A 2 kg battery pack must stay put inside a robot that drives up walls. It stands on a steel floor, which is z = 0, and is 98 mm long, 140 mm wide and 72 mm high. The floor is turned up 18.5 mm at both ends of the pack, and so holds it lengthwise. Two M5 studs rise from that floor at y = ±83 from the pack's middle, to z = 10.5. The line between them crosses the pack 24 mm off its centre. A motor hangs low over the other half, so stay within 25 mm of the studs' line. A foam pad of 26 x 120 x 6 mm goes on top of the pack, and should be squeezed to 4 mm. The pack's 20 N can act in any direction. Any damp in the hull collects on this floor. Workshops change the battery with hand tools. 2,000 a year.

A hat-shaped strap over the pack needs just two nuts, which suits a workshop. I cut it by laser from 2 mm stainless 316, because damp gathers at its feet, and fold it on a brake with four bends. At 2,000 a year a press tool would not pay.

Inside, it is 141 mm wide, which leaves 0.5 mm beside the pack, and 76 mm high, which squeezes the foam from 6 to 4 mm. The foam takes up the pack's tolerance and keeps it from rattling.

The strap is 30 mm wide: it covers the pad and stays 10 mm inside the room beside the studs' line. When the robot is upside down, the pack's 20 N pulls 24 mm beside the strap, and the pack pivots on its near end, 25 mm to the other side. So the strap has to hold 20 x 49 / 25 = 39 N. In the middle of the 141 mm span that bends it with 69 MPa, far below yield.

The feet run out to y = ±92, with 5.5 mm holes for the studs.

The part in CadQuery (millimetres):

```python
"""Battery strap. Its feet stand on z = 0."""

import cadquery as cq

BATTERY_W = 140
BATTERY_H = 72
STRAP_W = 30
STRAP_T = 2
STUD_Y = 83
STRAP_END_Y = 92
STRAP_HOLE = 5.5
PAD_GAP = 4
STRAP_LEG_Y, STRAP_H = BATTERY_W / 2 + 0.5, BATTERY_H + PAD_GAP  # inside

t, leg, top = STRAP_T, STRAP_LEG_Y + STRAP_T / 2, STRAP_H + STRAP_T / 2

strap = (
    cq.Workplane("YZ")
    .polyline(
        [
            (-STRAP_END_Y, 0),
            (-STRAP_LEG_Y, 0),
            (-STRAP_LEG_Y, STRAP_H),
            (STRAP_LEG_Y, STRAP_H),
            (STRAP_LEG_Y, 0),
            (STRAP_END_Y, 0),
            (STRAP_END_Y, t),
            (STRAP_LEG_Y + t, t),
            (STRAP_LEG_Y + t, STRAP_H + t),
            (-STRAP_LEG_Y - t, STRAP_H + t),
            (-STRAP_LEG_Y - t, t),
            (-STRAP_END_Y, t),
        ]
    )
    .close()
    .extrude(STRAP_W / 2, both=True)
)

# bends: inner radius t, outer radius 2 t
strap = (
    strap.edges("|X")
    .filter(lambda e: abs(e.Center().y) < STUD_Y and t / 2 < e.Center().z < top)
    .fillet(t)
)
strap = (
    strap.edges("|X")
    .filter(lambda e: abs(e.Center().y) < STUD_Y and not t / 2 < e.Center().z < top)
    .fillet(2 * t)
)

# stud holes in the feet
strap = strap.cut(
    cq.Workplane("XY")
    .pushPoints([(0, -STUD_Y), (0, STUD_Y)])
    .circle(STRAP_HOLE / 2)
    .extrude(2 * t, both=True)
)

result = strap
```
